Design the air piston that closes six 6.35 mm balls onto a tool's stud in a robot tool changer. Heights are from the robot face.

- Cylinder: 38 mm bore up to a step at 18.2, then a 27 mm bore. Unlock air enters at the step.
- A fixed seal in the smaller bore, from 19.3 to 21.3, must always lie on a plain surface.
- The rear stop is a ring, 27 to 37 mm across, at 6.2.
- Ball centres stay at 24.7. Locked, they may lie anywhere from radius 7.8 to 8.6 mm; open, they need 10.1 mm.
- The balls' sleeve, 21 mm outside, reaches down to 19.5; the stud's tip reaches 19.
- A 26 mm spring pushes from behind with 45 to 63 N and needs 3 mm of depth in the piston.
- Air at 4.5 to 6 bar both ways; balls press outward with 300 N each.
- If air and spring are overcome, the balls must still not open.
- Yearly need: 800.

Point loads of 300 N call for a hard cam, so the piston is 100Cr6, turned, hardened and ground on head, nose and cam.

It is a cup, 16.2 mm long, that passes round the sleeve. Inside, a 15° taper covers ball radii 7.8 to 8.6 mm in 3 mm of travel. At a greased friction of 0.1, or 5.7°, it still releases. A 1 mm cylindrical land follows, where balls cannot drive the piston back, and then a 40° taper that gathers open balls quickly.

The 4.5 mm head carries a 2 mm groove for an O-ring. A 0.5 mm raised stop, 32 mm across, keeps a gap at the step so that unlock air reaches the head. With 12 mm between the stops, that leaves 7 mm of stroke.

Unlocked, the nose's plain part still reaches 21.6, just past the fixed seal. A 1 mm relief beside the stop lets the grinding wheel run out; locked, it ends 0.1 mm short of that seal. The spring sits in a 27 mm recess.

The part in build123d (millimetres):

```python
"""Piston. z = 0 is the rear face."""

import math
from build123d import *

EDGE = 0.3  # broken edges
SEAL_LEAD, SEAL_LEAD_RISE = 0.8, 0.4  # length and rise of a lead-in that an O-ring passes
ROOT = 0.4  # radius in turned corners
BODY_H = 32.5
BALL_D = 6.35
BALL_DEPTH = 7.8
BALL_LOCKED_R, BALL_LAND_R = 7.8, 8.6  # ball centres from the axis at the two ends of the locking taper
BALL_Z = BODY_H - BALL_DEPTH
BORE_D = 38
NOSE_BORE_D = 27
STEP_Z = 18.2
GROOVE_W = 2
SLIDING_GLAND = 1.3
PISTON_L, HEAD_T, HEAD_PLAY, NOSE_PLAY = 16.2, 4.5, 0.08, 0.06
STOP_D, STOP_H, RELIEF_W, RELIEF_DEPTH = 32, 0.5, 1, 0.2
CUP_D, CUP_FLOOR, CUP_ROOT = 21.4, 5.5, 0.8
LOCK_TAPER, ENTRY_TAPER, LAND_L = 15, 40, 1  # degrees from the axis, and the safety land between them
PISTON_Z = STEP_Z - STOP_H - HEAD_T  # locked
SPRING_SEAT_D = 27
SPRING_SEAT_DEPTH = 3


def tan(angle):
    return math.tan(math.radians(angle))


HEAD_GROOVE_D = BORE_D - 2 * SLIDING_GLAND
CAM_BALL_Z = BALL_Z - PISTON_Z
CAM_TOUCH_R = BALL_LOCKED_R + BALL_D / 2 / math.cos(math.radians(LOCK_TAPER))
CAM_LAND_R = BALL_LAND_R + BALL_D / 2
CAM_START_Z = CAM_BALL_Z - (CAM_TOUCH_R - CUP_D / 2) / tan(LOCK_TAPER)
CAM_LAND_Z = CAM_BALL_Z + (CAM_LAND_R - CAM_TOUCH_R) / tan(LOCK_TAPER)
CAM_MOUTH_R = CAM_LAND_R + (PISTON_L - CAM_LAND_Z - LAND_L) * tan(ENTRY_TAPER)
HEAD_R, NOSE_R = (BORE_D - HEAD_PLAY) / 2, (NOSE_BORE_D - NOSE_PLAY) / 2
PISTON_OUTSIDE = [
    (NOSE_R - SEAL_LEAD_RISE, PISTON_L), (NOSE_R, PISTON_L - SEAL_LEAD), (NOSE_R, HEAD_T + STOP_H),
    (STOP_D / 2, HEAD_T + STOP_H), (STOP_D / 2 + STOP_H, HEAD_T), (HEAD_R - EDGE, HEAD_T), (HEAD_R, HEAD_T - EDGE), (HEAD_R, EDGE), (HEAD_R - EDGE, 0)]
PISTON_CAM = [
    (CAM_MOUTH_R, PISTON_L), (CAM_LAND_R, CAM_LAND_Z + LAND_L), (CAM_LAND_R, CAM_LAND_Z),
    (CUP_D / 2, CAM_START_Z), (CUP_D / 2, CUP_FLOOR, CUP_ROOT), (0, CUP_FLOOR)]
PISTON_SPRING_SEAT = [(SPRING_SEAT_D / 2 + EDGE, 0), (SPRING_SEAT_D / 2, EDGE), (SPRING_SEAT_D / 2, SPRING_SEAT_DEPTH, ROOT), (0, SPRING_SEAT_DEPTH)]


def outline(corners):
    """A sketch through the corners, rounded where a corner has a radius."""
    with BuildSketch() as sketch:
        with BuildLine():
            Polyline(*[corner[:2] for corner in corners], close=True)
        make_face()
        for u, v, *radius in corners:
            if radius:
                fillet(sketch.vertices().sort_by_distance((u, v, 0))[0], radius[0])
    face = sketch.face()
    return face if face.normal_at().Z > 0 else -face


def groove(root_d, width):
    """Half section of a groove in a round of the cylinder's size."""
    return Plane.XZ * outline([(root_d / 2, -width / 2), (BORE_D / 2, -width / 2), (BORE_D / 2, width / 2), (root_d / 2, width / 2)])


with BuildPart() as piston:
    revolve(Plane.XZ * outline(PISTON_OUTSIDE + PISTON_SPRING_SEAT + PISTON_CAM[::-1]), Axis.Z)
    revolve(Pos(Z=HEAD_T / 2) * groove(HEAD_GROOVE_D, GROOVE_W), Axis.Z, mode=Mode.SUBTRACT)
    # run-out for the wheel that grinds the nose
    revolve(Pos(Z=HEAD_T + STOP_H + RELIEF_W / 2) * groove(2 * (NOSE_R - RELIEF_DEPTH), RELIEF_W), Axis.Z, mode=Mode.SUBTRACT)

result = piston.part
```
